On a dust extractor, a tray with a pack of folded plastic film hangs round the tank's neck, and this piece joins the two. The user must fit and remove it by hand, without tools. Heights are from the tray's upper face, to which the piece is welded. The neck is 262 mm in outside diameter and ends at 46.8 mm. Two studs stand out from it on opposite sides at 102.8 mm: 8 mm in diameter for the first 2.6 mm, then an 18 mm head. A foam band begins at 121.8 mm and must stay clear. Pulling film off the pack loads the tray with up to 100 N downward. Dust and knocks are normal. Yearly quantity: 2,000.

Hand fitting on two studs suggests a push and a twist. The piece is a cylinder of 1.2 mm DC01, 266 mm outside and 114.8 mm high. That leaves 0.8 mm all round the neck, and the sheet passes behind the stud heads in their 2.6 mm gap.

Each side has a slot 10 mm wide, open at the top and 11° away from the stud's resting place. The user pushes the sleeve up, turns it, and lets it down. The slot's upper edge then hangs on the stud in a notch 1.5 mm deep, so the tray can't turn off by itself. With 50 N on each stud, the edge bears only about 5 MPa.

The sleeve has to stay clear of the foam band even when it is pushed up hard. The slot's lower edge is therefore 7.5 mm below the stud's centre. The sleeve can rise 3.5 mm, which frees it from the notch with 2 mm to spare, and its top, 7 mm below the band at rest, stops 3.5 mm short of it. With a cylinder 119.8 mm high and the lower edge 12 mm below the centre, the top would rest 2 mm below the band and could rise 8 mm, so a firm push would drive its edge 6 mm into the foam.

The slots are laser-cut in the flat blank, which is rolled and seam welded at the back. Powder coating follows once the tray is welded on.

The model, in CadQuery:

```python
"""Sleeve."""

from math import radians, sin
import cadquery as cq

PANEL = 1.2
KEY_Z = 561
KEY_D = 8
SLEEVE_R, SLEEVE_TOP, BAYONET_TURN = 133, 573, 11
TRAY_Z = 457
SIDES = (1, -1)


z0 = TRAY_Z + PANEL
entry, r = SLEEVE_R * sin(radians(BAYONET_TURN)), KEY_D / 2

sleeve = cq.Workplane("XY").circle(SLEEVE_R).circle(SLEEVE_R - PANEL).extrude(SLEEVE_TOP - z0)

slot = (
    cq.Workplane("XZ", origin=(0, -120, KEY_Z - z0))
    # The lower edge stops the sleeve's rise at 3.5, short of the foam band
    .polyline([(-5, -7.5), (entry + 5, -7.5), (entry + 5, 30), (entry - 5, 30), (entry - 5, r - 1.5), (5, r - 1.5), (5, r), (-5, r)])
    .close()
    .extrude(20)
)
for s in SIDES:
    sleeve = sleeve.cut(slot.rotate((0, 0, 0), (0, 0, 1), s * 90))

result = sleeve
```
